The fork carrier of a forklift hangs on a tilting plate and slides 50 mm sideways each way. This piece hangs it there, and carries the whole load: 16 kN down and 33 kN forward. The plate is 25 mm thick; measure from its top edge and rear face. Two plastic shoes straddle that edge, centred 170 mm to each side and 120 long. Their tops are 6 above the edge, and their backs stand 7.5 behind the rear face and reach 24 down. Their fronts stand 0.2 off the carrier, and the top front edges are bevelled 6 mm at 45° to pass a weld in the corner there. The carrier's back face is 6 mm in front of the plate. Pivot lugs behind the plate rise to 38 below the edge. We build 100 a year.

An upside-down L does it: one leg rests on the shoes, the other hangs behind them. I mill it to 16 mm legs from 55 mm square S355 bar, sawn 560 mm long so that both shoes stay fully covered at either end of the shift. The hanging leg has 0.5 mm of play behind the shoes and ends 33 mm below the plate's edge, 5 above the lugs.

The weld to the carrier is the critical place. The forward pull acts about 26 mm below it and the weight about 21 mm behind it: 1.2 kN m together. Shifted fully, one shoe takes 65 %. Over its 120 mm and the leg's 16 mm alone, that is 152 MPa of bending and 11 of pull, less than half of yield.

A plain fillet would leave an unwelded root there, so the upper edge has a 14 mm bevel at 45°, milled, for full penetration. It leaves a 2 mm land to set the piece against the carrier.

CAD program (build123d, mm):

```python
"""Shift hook."""

from functools import cache
from build123d import *

def side(x):
    """Where a plate drawn in (y, z) stands; its thickness runs to the right of x."""
    return Plane.YZ.offset(x).location


SHIFT = 50
HOOK = 55
HOOK_T = 16
HOOK_BEVEL = 14
SHOE_X = 170
SHOE_L = 120


def outline(*corners):
    """A face through corners (u, v); a third number is a radius, or a chamfer if it is negative."""
    with BuildSketch() as sketch:
        Polygon(*(corner[:2] for corner in corners), align=None)
        for u, v, *size in corners:
            if size and size[0]:
                vertex = sketch.vertices().sort_by_distance((u, v, 0))[0]
                fillet(vertex, size[0]) if size[0] > 0 else chamfer(vertex, -size[0])
    return sketch.sketch


def pad(face, height, at=Location(), mode=Mode.ADD):
    extrude(at * face, height, dir=Plane(at).z_dir, mode=mode)


def angle_bar(leg, wall, length):
    """Along x, with its corner on the axis."""
    pad(outline((0, 0), (leg, 0), (leg, wall), (wall, wall), (wall, leg), (0, leg)), length, side(-length / 2))


@cache
def make_shift_hook():
    """Carries the whole load. Its edge is bevelled for a full-penetration weld to the carrier, with an 8 fillet above and a 5 back run below.
    Drawn lying on its hanging leg: as fitted, y points down and z toward the carrier. The origin is the upper rear corner, 22 above the plate's top edge and 24 behind its rear face."""
    with BuildPart() as part:
        angle_bar(HOOK, HOOK_T, 2 * (SHOE_X + SHOE_L / 2 + SHIFT))
        chamfer(part.edges().filter_by(Axis.X).group_by(Axis.Z)[-1].sort_by(Axis.Y)[0], HOOK_BEVEL)
    return part.part


result = make_shift_hook()
```
